Round middle key of a toy's hand remote, pressed by small thumbs and sometimes by a heel.

Heights are taken from the inside face of the remote's front, positive outward, in mm:

- the front is 1.6 thick, with a hole 16.9 across;
- the circuit board lies at -6.2;
- a rubber dome on the key's axis has its top at -2.1. It must be pressed 0.9 to make contact, and returns the key;
- the rubber sheet round the dome is 1.3 thick and has two holes of 2.4, each 8.2 from the axis on opposite sides, which bare the board;
- neighbouring keys come within 11.3 of the axis behind the front;
- a press of 50 N must not load the dome, and the key must not fall out forward.

The remote is built face down: keys first, then rubber and board. Output is 100,000 a year.

The key has to stop on something harder than rubber. Two legs, 1.8 across at the root, pass through the sheet's holes and end at -5.1, so they land on the board after 1.1 mm. The dome is already pressed 0.1 at rest, so contact is made at 0.8, which leaves 0.3 to spare. At 50 N the legs, 1.64 across at their tips, see 50/(2 x 2.1) = 12 MPa.

A central stem, 2.8 across, ends at -2.2. It touches the dome with 0.1 of preload, so the key doesn't rattle.

The cap is 16.6 across at the flange, with 0.15 of play in its hole, and stands 1.3 above the front. A flange 18.4 across and 1 thick keeps it behind the front, well clear of its neighbours. The top edge is rounded by 0.7.

A round hole doesn't set the key's turn, and the legs meet the sheet's holes only within 2.7 degrees. Turned further, they land on the sheet, and the rubber stops the key short of contact. So the flange has a notch 1.2 wide, a quarter turn from the legs. It is 1 deep, so that the cap meets its hole before the notch's floor meets the rib. The front's designer is asked for that rib, without which the notch does nothing: 1 wide and 2.2 high on the inside, from the hole's edge to 10.5 from the axis, a quarter turn from the sheet's holes. It stays in the notch through the whole press, and ends 0.8 short of the neighbouring keys. With the play in hole and notch taken up, the legs stray 0.31 from the middle of the sheet's holes, which leave their tips 0.38. A key that misses the rib stands 2.2 off the front, and is seen before the rubber goes in.

Cap, stem and legs are one injection moulding in pale ABS, drawn along the key's axis. It is hollowed to a face of 1.3 and walls of 1.1. Without draft, the cap's side and the hollow would scuff as they leave the mould. Both have 1 degree, and narrow toward the face by 0.05 a side, which leaves the wall at 1.1.

The part in CadQuery (millimetres):

```python
"""Centre key."""

import math
import cadquery as cq

FRONT, REAR = -1, 1                     # the side of the seam that a half shell lies on
WALL = 1.6
REMOTE_DEEP = {FRONT: 12, REAR: 18}
KEY_D = 16.6
KEY_TRAVEL = 1.1
KEY_BOARD_Y = -4.2


def tan(degrees):
    return math.tan(math.radians(degrees))


def cone(u, v, h0, h1, d, draft):
    """A round of diameter d at h0 that narrows toward h1."""
    deep = abs(h1 - h0)
    way = cq.Vector(0, 0, math.copysign(1, h1 - h0))
    return cq.Workplane(obj=cq.Solid.makeCone(d / 2, d / 2 - deep * tan(draft), deep, cq.Vector(u, v, h0), way))


KEY_FACE = WALL - REMOTE_DEEP[FRONT]    # the inside of the front, which the keys' flanges bear on
CENTRE_LEGS = 8.2

cap = cone(0, 0, 0, 2.9, KEY_D, 1).faces(">Z").edges().fillet(0.7)
cap = cap.union(cq.Workplane("XY").circle(KEY_D / 2 + 0.9).extrude(-1))
cap = cap.cut(cone(0, 0, -1, 1.6, KEY_D - 2.2, 1))

# notch for the front's rib, which sets the key's turn
notch = cq.Workplane("XY").box(2, 1.2, 2, centered=(False, True, False)).translate((KEY_D / 2 - 0.1, 0, -2))
cap = cap.cut(notch)

cap = cap.union(cone(0, 0, 1.7, -2.2, 2.8, 1))      # presses on the mat's dome
for y in (CENTRE_LEGS, -CENTRE_LEGS):
    cap = cap.union(cone(0, y, -0.5, KEY_FACE - KEY_BOARD_Y + KEY_TRAVEL, 1.8, 1))      # end its travel on the board

result = cap
```
